The tail of a six-wheeled rover swings on two fixed aluminium journals, one at each side. We need the bearing between journal and tail beam, four a year.

The journal is 50 mm in diameter. The beam is 9.53 mm thick, with a 55 mm bore in an eye 67 mm across. On the outboard side the journal steps up to 53 mm, and this step stands 2.8 mm from the beam's outer face. On the inboard side the journal runs 1.5 mm past the beam.

The tail swings freely and slowly between 18° below level and 34° above. The load is light in normal driving, but reaches about 2 kN for an instant when the tail falls onto its stops. Grit and splashing water get in, nobody will grease it, and temperatures run from 0 to 35 °C. A few tenths of a millimetre of play do no harm; a seized tail does.

Slow swinging, no grease and an aluminium journal point to a plastic plain bearing. Acetal runs dry, takes up little water and turns cleanly. Over a 50 mm journal and 11.5 mm of length, 2 kN is 3.5 MPa, which is mild for it.

The outside is 55.09 mm, a light press in the beam's 55 mm bore. Pressing closes the bore by about 0.1 mm, so I turn it to 50.4 mm and end up with 0.3 mm of play. That leaves room for fine grit and for the plastic to swell.

In the cold the plastic shrinks more than the aluminium and the press fit loosens. So the bush has a flange, 62 mm across and 2 mm thick, on the beam's outer face. The journal's 53 mm step stands 0.8 mm from it and overlaps its inner edge, so the bush cannot walk out. A 0.8 mm chamfer leads it into the beam.

The model, in OpenSCAD:

```openscad
// Pivot bush.

$fn = 180;

JOURNAL_D = 50;
BEAM_T = 9.53;
BUSH_D = 55;
BUSH_FLANGE_D = 62;
BUSH_FLANGE_T = 2;
BUSH_PLAY = 0.4;

module half_section() {
    outside_r = (BUSH_D + 0.09) / 2;
    flange_r = BUSH_FLANGE_D / 2;
    inside_r = (JOURNAL_D + BUSH_PLAY) / 2;
    lead_in = 0.8;
    bore_chamfer = 0.3;

    polygon([
        [outside_r - lead_in, -BEAM_T],
        [outside_r, -BEAM_T + lead_in],
        [outside_r, 0],
        [flange_r, 0],
        [flange_r, BUSH_FLANGE_T],
        [inside_r + bore_chamfer, BUSH_FLANGE_T],
        [inside_r, BUSH_FLANGE_T - bore_chamfer],
        [inside_r, -BEAM_T]
    ]);
}

module bush() {
    rotate_extrude() half_section();
}

bush();
```
